Handle for a drill-chuck key, turned by one hand many times a day.

1. It fits crosswise through the key's shank: 12 mm diameter, with a reamed 7.1 mm through hole in soft steel.
2. It goes in from one side, stops at a fixed place and must not work out or turn in the hole. No extra parts.
3. A hand of 200 N must give 12 N·m about the key's axis.
4. For quick light turning, thumb and finger need a flat hold close to the shank.
5. The hole's axis lies 49 mm from the chuck's axis, and the chuck is 57 mm across. Nothing may touch it as the key turns.
6. Oil, chips and damp.

Quantity: 5,000 a year.

12 N·m from 200 N needs the push 60 mm from the key's axis, so the long arm is 70 mm.

I start from drawn C45 rod, 7.0 mm, which passes the 7.1 mm hole with no machining along its length. At the shank's face it bends with 200 x 54/33.7 = 320 N/mm², so it is hardened. It is then blackened against rust.

- A straight knurl of 7.18 mm fills 11 mm of the hole. At 0.08 mm tight it bites into the soft bore and stops the rod turning.
- Beside the shank the rod is pinched to 9 mm wide and 4.6 mm thick. It cannot enter the hole, so it sets the depth.
- The short end is flattened to an oval pad, 14.5 x 18 x 3 mm, with its broad faces in the direction of push. Chequering 0.25 mm deep keeps an oily thumb from slipping.

Pad, chequer and pinch are struck in one blow, which suits 5,000 a year. The plain end stays round to pass the hole.

The model, in build123d:

```python
"""Key handle. A rod with a knurled seat, a pinch that stops it in the key, and a chequered thumb pad."""

from build123d import *

HANDLE_TIGHT = 0.08  # the knurled seat in the key
HANDLE_PLAY = 0.1  # the rod passes the cross hole freely
EDGE = 0.5  # broken edges
KEY_SHANK = 12
CROSS_HOLE = 7.1
HANDLE_D, HANDLE_LONG, HANDLE_SHORT = CROSS_HOLE - HANDLE_PLAY, 70, 33
KNURL_D, KNURL_START = CROSS_HOLE + HANDLE_TIGHT, -5  # straight knurl inside the key, drawn plain
PINCH_END, PINCH_WIDTH, PINCH_THICK = 13, 9, 4.6
PAD_START, PAD_LENGTH, PAD_WIDTH, PAD_THICK, PAD_EDGE = 18, 18, 14.5, 3, 1.2
CHEQUER_LINES, CHEQUER_PITCH, CHEQUER_DEPTH = 11, 1.2, 0.25
ROD_OUTLINE = [
    (0, -HANDLE_LONG), (HANDLE_D / 2 - EDGE, EDGE - HANDLE_LONG), (HANDLE_D / 2, 2 * EDGE - HANDLE_LONG),
    (HANDLE_D / 2, KNURL_START - EDGE), (KNURL_D / 2, KNURL_START), (KNURL_D / 2, KEY_SHANK / 2)]

r, pinch, pad = HANDLE_D / 2, KEY_SHANK / 2, HANDLE_SHORT - PAD_LENGTH / 2
with BuildPart() as handle:
    with BuildSketch(Plane.XZ):
        with BuildLine():
            Polyline((r, PINCH_END + 1), (r, PAD_START + 1), (0, PAD_START + 1), *ROD_OUTLINE)
            ThreePointArc(ROD_OUTLINE[-1], (PINCH_WIDTH / 2, (pinch + PINCH_END + 1) / 2), (r, PINCH_END + 1))
        make_face()
    revolve(axis=Axis.Z)
    with BuildSketch(Plane.YZ):
        Polygon((PINCH_WIDTH / 2, pinch - 2), (PINCH_THICK / 2, pinch + 1), (PINCH_THICK / 2, PINCH_END - 1), (PINCH_WIDTH / 2, PINCH_END + 1),
                (PAD_THICK / 2, PAD_START), (PAD_THICK / 2, HANDLE_SHORT), (PAD_WIDTH, HANDLE_SHORT), (PAD_WIDTH, pinch - 2), align=None)
        mirror(about=Plane.YZ)
    extrude(amount=PAD_WIDTH, both=True, mode=Mode.SUBTRACT)
    with BuildPart() as thumb:
        with BuildSketch(Plane.XZ), Locations((0, pad)):
            Ellipse(PAD_WIDTH / 2, PAD_LENGTH / 2)
        extrude(amount=PAD_THICK / 2, both=True)
        fillet(thumb.edges().filter_by(GeomType.ELLIPSE), PAD_EDGE)
    groove = CHEQUER_DEPTH * 2 ** 0.5
    for side in (-1, 1):
        with Locations(Plane.XZ.offset(side * PAD_THICK / 2)), Locations((0, pad + 1)):
            with GridLocations(0, CHEQUER_PITCH, 1, CHEQUER_LINES):
                Box(PAD_WIDTH + 1, groove, groove, rotation=(45, 0, 0), mode=Mode.SUBTRACT)
            with GridLocations(CHEQUER_PITCH, 0, CHEQUER_LINES, 1), Locations((0, 1)):
                Box(groove, PAD_LENGTH - 3, groove, rotation=(0, 45, 0), mode=Mode.SUBTRACT)

result = handle.part
```
